This part joins a walker's front leg to a bought swivel castor.

The leg is a vertical aluminium tube, 28 mm outside, with a 5.1 mm cross hole 9 mm above its foot for a rivet running across the walker. The castor has an M10 stem that stands 36.6 mm above its top plate and is threaded over the upper 18.6 mm. A dome nut goes on top. The wheel trails the stem by 45 mm and swivels all round. When the walker rolls forward, the wheel should touch the floor within 10 mm of the leg's axis.

A user leaning on the front puts up to 750 N on one castor, with the wheel pointing any way. Indoor use, wiped wet. 100 a year, with no money for tooling.

The wheel trails by 45 mm, so I put the stem 40 mm ahead of the leg. Rolling forward, the wheel then touches down 5 mm behind the leg's axis.

At 100 a year without tooling, the head is milled from a 6061-T6 block in three set-ups, then tumbled and powder coated. The socket, the stem hole and the rivet hole are plugged for coating, as 0.06 to 0.1 mm of powder on each face would use up their play.

- The socket is 35 mm outside and 28.2 mm inside. It takes 36 mm of leg, down to a 3 mm floor, and the rivet crosses 9 mm above that floor.
- The arm is 27 mm high, so 9.6 mm of stem is left for the nut.
- The web is 20 mm wide. It bends most with the wheel pointing forward, 85 mm from the leg. The web's narrow part starts 67 mm from there, where 750 N gives 50 N m, and on 20 × 27 mm that is 21 MPa. The worst case is the wheel pointing sideways: 750 N at 45 mm twists the web with 34 N m, which with the direct shear makes 16 MPa of shear, as bad as 28 MPa of tension. 6061-T6 yields at about 275 MPa.
- 8 mm fillets blend the web into both bosses.

The model, in CadQuery:

```python
"""Castor head. A socket for the leg (the "front extension" below), with an arm that sets the swivel ahead of it.

z = 0 is the head's underside, which rests on the castor's top plate, 3 mm below the leg's foot; x points ahead. The constants that end in _Z are heights above the floor.
"""

import cadquery as cq

LEAD_IN = 0.5
TUBE_D = 25
FRONT_EXTENSION_Z = (136, 320)
CASTOR_LEAD = 40
CASTOR_HEAD_Z, CASTOR_SOCKET_D, CASTOR_SOCKET_H, CASTOR_ARM_D, CASTOR_ARM_H, CASTOR_WEB = 133, 35, 39, 26, 27, 20
CASTOR_SOCKET_BORE, CASTOR_STEM_HOLE = 28.2, 10.2
CASTOR_FILLET = 8
RIVET_Z, RIVET_HOLE = 145, 5.1


def turned(points):
    """The turned shape with the half section (radius, z)."""
    return cq.Workplane("XZ").polyline(points).close().revolve(360, (0, 0), (0, 1))


def reamed(d, length):
    """The room of a through hole from z = 0 up, with a lead-in at each end."""
    r, c = d / 2, LEAD_IN
    return turned([(0, 0), (r + c, 0), (r, c), (r, length - c), (r + c, length), (0, length)])


def cross_hole(d, z, reach=TUBE_D):
    return cq.Workplane("XZ").center(0, z).circle(d / 2).extrude(reach, both=True)


web = cq.Workplane("XY").box(CASTOR_LEAD, CASTOR_WEB, CASTOR_ARM_H, centered=(False, True, False))
arm = cq.Workplane("XY").center(CASTOR_LEAD, 0).circle(CASTOR_ARM_D / 2).extrude(CASTOR_ARM_H)
part = (
    cq.Workplane("XY")
    .circle(CASTOR_SOCKET_D / 2)
    .extrude(CASTOR_ARM_H)
    .union(web)
    .union(arm)
    .edges("|Z")
    .filter(lambda e: abs(abs(e.Center().y) - CASTOR_WEB / 2) < 0.01)
    .fillet(CASTOR_FILLET)
)
part = part.union(cq.Workplane("XY").circle(CASTOR_SOCKET_D / 2).extrude(CASTOR_SOCKET_H))

r, floor = CASTOR_SOCKET_BORE / 2, FRONT_EXTENSION_Z[0] - CASTOR_HEAD_Z
bore = turned([(0, floor), (r, floor), (r, CASTOR_SOCKET_H - LEAD_IN), (r + LEAD_IN, CASTOR_SOCKET_H), (0, CASTOR_SOCKET_H)])

result = (
    part.cut(bore)
    .cut(reamed(CASTOR_STEM_HOLE, CASTOR_ARM_H).translate((CASTOR_LEAD, 0, 0)))
    .cut(cross_hole(RIVET_HOLE, RIVET_Z - CASTOR_HEAD_Z))
)
```
